A manipulator's whole head swings up to 45° to each side about a horizontal tube, and most of its mass hangs below that tube. Masts on both sides of the head hold steel discs above it as a counterweight.

The datum is the head's main pin, which crosses the tube's axis at right angles. A mast stands on the outer face of a flat side plate, where two M8 screws pass 185 mm toward the wall from the pin, 50 mm above and below its height. It carries one or two discs, 130 mm across and 2.6 kg each, on an M12 bolt. Their middle must be 365 mm above the tube's axis, with 20 mm of trim up and down. Other counterweights turn about the main pin and sweep everything beyond 480 mm from it. The largest comes within 370 mm, but only between the two side plates, more than 40 mm from either. 160 a year, indoors.

The screws are 185 mm to one side of the pin, but the discs can't stand above them. At full trim a disc's edge would be √(185² + 385²) + 65 = 492 mm from the pin, in the way of the other weights. So the mast is shaped like a gallows: a post 44 mm wide on the screws, and an arm that brings the discs over the pin. Their edge then stays within 385 + 65 = 450 mm.

It is cut by laser from 8 mm 6061 plate and needs no machining, since two 9 mm holes and a slot 14.5 mm wide for the M12 bolt are all it has.

The plate is weakest sideways. At 45° of swing two discs push with 5.2 x 9.81 x sin 45° = 36 N, at full trim 335 mm above the upper screw. As much again pulls down along the post, 29 mm beside the plate's middle. That is 36 x (335 + 29) = 13 100 N mm, or 13 N m, on (44 - 9) x 8² / 6 = 373 mm³ at the screw's hole, or 35 MPa. The arm also twists the post with 36 N x 185 mm = 6.7 N m, which adds about 8 MPa of shear. 6061-T6 yields at about 240 MPa. One shape serves both sides of the head.

CAD program (CadQuery, mm):

```python
"""Mast, drawn lying flat. The origin is on the main pin's axis, x points away from the wall, and y is up."""

import cadquery as cq

CLEAR = {3: 3.4, 4: 4.5, 5: 5.5, 6: 6.6, 8: 9, 12: 13.5}
TUBE_D = 130
PLATE_T = 8
HEAD_BLOCK = (-200, -170)
HEAD_SCREW_Z = 50
TRIM = 40  # the weights slide so far
MAST_W, MAST_Z = 44, 365

HEAD_SCREW_Y = sum(HEAD_BLOCK) / 2
PLATE_SCREWS = [(HEAD_SCREW_Y, HEAD_SCREW_Z), (HEAD_SCREW_Y, -HEAD_SCREW_Z)]

w = MAST_W / 2
front, back, top, foot = HEAD_SCREW_Y - w, HEAD_SCREW_Y + w, MAST_Z + TRIM / 2 + w, -TUBE_D / 2
arm = MAST_Z - TRIM / 2 - w  # underside of the arm

mast = (
    cq.Workplane("XY")
    .polyline([(front, foot), (back, foot), (back, arm), (w, arm), (w, top), (front, top)])
    .close()
    .extrude(PLATE_T)
    .edges("|Z and <Y")
    .fillet(4)
    .edges(cq.selectors.NearestToPointSelector((back, arm, PLATE_T / 2)))
    .fillet(40)
    .edges("|Z and >X")
    .fillet(w)
    .edges(cq.selectors.NearestToPointSelector((front, top, PLATE_T / 2)))
    .fillet(60)
)

# The weights' bolt slides in it.
slot_d = CLEAR[12] + 1
trim_slot = cq.Workplane("XY").center(0, MAST_Z).slot2D(TRIM + slot_d, slot_d, 90).extrude(PLATE_T)
mast = mast.cut(trim_slot)

screw_holes = cq.Workplane("XY").pushPoints(PLATE_SCREWS).circle(CLEAR[8] / 2).extrude(PLATE_T)
result = mast.cut(screw_holes)
```
